Please design the arm that pushes a model truck's steering link and gives way when a wheel is hit. Heights are in mm from the end of the output shaft.

The link takes a 4.8 ball, 13.5 from the shaft's axis at −0.9, entered from above. It pushes sideways with 17 N, and 27 N in a blow. The servo's roof lies at −3.6.

The arm sits on a hub 8.9 across with two cam lobes: 45° flanks meeting at 6.0, crest radius 2.0, running square to the arm. Inside them is a well 7.35 across, its floor at 0.8. A screw stands on the axis: shoulder 2.0 across, head 6.0 across with its underside at 11.5. A spring (5.7 outside, 4.0 inside) fits between head and arm and must be 9.6 long at rest. The arm rises as it turns, and must stop against the head after 1.9. Output: 200,000 a year, run greased.

The arm is moulded in glass-filled nylon, ball included, with two slides that close round the ball and its neck.

The spring needs 9.6 mm below the screw's head, so its pocket goes down to 1.9 mm, inside a cup that dips into the hub's well. The cup is 7.2 mm across and guides the arm below. A sleeve inside the spring rides on the screw's shoulder and guides it above. The sleeve ends at 9.6 mm, so it meets the head after 1.9 mm of lift.

The V in the underside has the hub's 45° flanks, but its root is rounded to 1.8 mm, so the crest cannot touch first.

The beam is 3.4 mm deep and tapers from 5.5 to 4.8 mm in width. The ball hangs from it on a 3 mm neck. A blow bends the neck with 27 × 3.2 = 86 N mm, about 35 MPa. Beam, boss and ball are cored, so that thick plastic does not sink.

The part in build123d (millimetres):

```python
"""Steering arm. Its origin lies on the output's axis, in the top face, 7.3 above the shaft's end.

The constants named _Z, _TOP and _APEX are heights from the servo's bottom face, which lies 31.6 below the shaft's end.
"""

import math
from build123d import *

EDGE_R = 0.5
RIM_R = 0.25
DRAFT = 0.6
LEAD_IN, INSIDE_R = 0.3, 0.2
HUB_D = 8.9
CAM_APEX = 37.6
CAM_ANGLE = 45
VEE_R = 1.8
LOBE_Z = 33.5
CUP_D, CUP_Z, POCKET_D, POCKET_Z = 7.2, 32.65, 5.85, 33.5  # spring cup of the arm
ARM_TOP, ARM_REACH, BEAM_H, BEAM_ROOT_W = 38.9, 13.5, 3.4, 5.5
BOSS_D, BOSS_Z, NECK_D, NECK_R = 4.8, 33.9, 3.0, 0.8
BALL_D, BALL_Z, BALL_FLAT = 4.8, 30.7, 0.25  # 4.8 mm ball of the usual model-car link cup
TROUGH_W, TROUGH_L = 2.0, 5.8  # pocket under the beam
TROUGH_H, BOSS_CORE_D, BOSS_CORE_H, BALL_CORE_D = 2.0, 2.0, 3.6, 1.3  # coring of beam, boss and ball
SPRING_TOP = 43.1
SAVER_LIFT = 1.9
SLEEVE_D, SLEEVE_PLAY, SLEEVE_TOP = 3.85, 0.1, SPRING_TOP - SAVER_LIFT  # it rides on the screw's shoulder, inside the spring
SHANK_D = 2.0
UP = (Align.CENTER, Align.CENTER, Align.MIN)


def tan(angle):
    return math.tan(math.radians(angle))


def level(z):
    return Plane.XY.offset(z)


def drafted(sketch, amount, angle=DRAFT, end_r=0.0):
    """A prism along z whose sides lean in from its sketch, with its far edges rounded by end_r."""
    start = Plane((0, 0, sketch.bounding_box().min.Z), z_dir=(0, 0, math.copysign(1, amount)))
    with BuildPart() as prism:
        extrude(sketch, amount=abs(amount), dir=start.z_dir)
        if angle:
            draft([f for f in prism.faces() if abs(f.normal_at().Z) < 0.5], start, angle)
        if end_r:
            fillet(prism.edges().group_by(Axis.Z)[-1 if amount > 0 else 0], end_r)
    return prism.part


def turned(points, x=0.0, y=0.0):
    """A solid of revolution about an upright axis, from (radius, z) points; a third number rounds that corner."""
    with BuildPart() as body:
        with BuildSketch(Plane.XZ) as profile:
            Polygon(*[p[:2] for p in points], align=None)
            for r, z, corner in (p for p in points if len(p) == 3 and p[2]):
                fillet(profile.vertices().sort_by_distance((r, z, 0))[0], corner)
        revolve(axis=Axis.Z)
    return body.part.moved(Location((x, y, 0)))


def seat(d, mouth, floor, x=0.0, y=0.0, taper=0.0, lead_in=LEAD_IN, corner=0.0):
    """A blind bore with a lead-in at its mouth; d holds at the floor."""
    way = math.copysign(1, floor - mouth)
    r = d / 2 + abs(floor - mouth) * tan(taper)
    return turned([(0, mouth), (r + lead_in, mouth), (r, mouth + way * lead_in), (d / 2, floor, corner), (0, floor)], x, y)


def cam_wedge(radius, base):
    """The V of the cam, with a rounded crest, for a piece whose origin lies at the height base."""
    half, apex = HUB_D, CAM_APEX - base
    with BuildPart() as wedge:
        with BuildSketch(Plane.XZ) as vee:
            Polygon((-half, apex - half * tan(CAM_ANGLE)), (half, apex - half * tan(CAM_ANGLE)), (0, apex), align=None)
            fillet(vee.vertices().sort_by(Axis.Y)[-1], radius)
        extrude(amount=half, both=True)
    return wedge.part


lobe, cup, pocket, sleeve, boss, ball = (z - ARM_TOP for z in (LOBE_Z, CUP_Z, POCKET_Z, SLEEVE_TOP, BOSS_Z, BALL_Z))
with BuildPart() as stud:
    add(turned([(0, 0), (BOSS_D / 2 + 0.03, 0), (BOSS_D / 2 - 0.03, boss, RIM_R), (NECK_D / 2, boss - 0.06, 2 * INSIDE_R), (NECK_D / 2, ball), (0, ball)]))
    with Locations((0, 0, ball)):
        Sphere(BALL_D / 2)
    fillet(stud.edges().filter_by(GeomType.CIRCLE).filter_by(lambda e: abs(e.radius - NECK_D / 2) < 0.01).group_by(Axis.Z)[0], NECK_R)
    split(bisect_by=level(ball - BALL_D / 2 + BALL_FLAT))
with BuildPart() as arm:
    with Locations((0, 0, lobe)):
        Cone(HUB_D / 2, HUB_D / 2 - lobe * tan(DRAFT), -lobe, align=UP)
    add(cam_wedge(VEE_R, ARM_TOP), mode=Mode.SUBTRACT)
    add(turned([(0, 0), (CUP_D / 2 - cup * tan(DRAFT), 0), (CUP_D / 2, cup + LEAD_IN), (CUP_D / 2 - LEAD_IN, cup), (0, cup)]))
    with BuildSketch():
        Polygon((POCKET_D / 2, BEAM_ROOT_W / 2), (POCKET_D / 2, -BEAM_ROOT_W / 2), (ARM_REACH, 0.02 - BOSS_D / 2), (ARM_REACH, BOSS_D / 2 - 0.02), align=None)
    extrude(amount=-BEAM_H, taper=DRAFT)
    add(Pos(ARM_REACH, 0) * Rot(0, 0, 90) * stud.part)
    add(seat(POCKET_D, 0, pocket, taper=DRAFT, lead_in=0.1, corner=INSIDE_R / 2), mode=Mode.SUBTRACT)
    # The sleeve guides the arm on the screw, and ends its lift
    tip = SLEEVE_D / 2 - (sleeve - pocket) * tan(DRAFT)
    add(turned([(0, pocket), (SLEEVE_D / 2, pocket), (tip, sleeve, INSIDE_R / 2), (0, sleeve)]))
    add(seat(SHANK_D + SLEEVE_PLAY, cup, sleeve, taper=DRAFT, lead_in=0.1), mode=Mode.SUBTRACT)
    with BuildSketch(level(-BEAM_H), mode=Mode.PRIVATE) as trough:
        with Locations(((HUB_D / 2 + ARM_REACH - BOSS_D / 2) / 2, 0)):
            RectangleRounded(TROUGH_L, TROUGH_W, EDGE_R)
    add(drafted(trough.sketch, TROUGH_H, 2, INSIDE_R), mode=Mode.SUBTRACT)
    add(seat(BOSS_CORE_D, 0, -BOSS_CORE_H, ARM_REACH, taper=DRAFT, lead_in=0.1, corner=INSIDE_R), mode=Mode.SUBTRACT)
    add(seat(BALL_CORE_D, -BOSS_CORE_H, ball - BALL_CORE_D / 2, ARM_REACH, taper=DRAFT, lead_in=0.05, corner=BALL_CORE_D / 3), mode=Mode.SUBTRACT)

result = arm.part
```
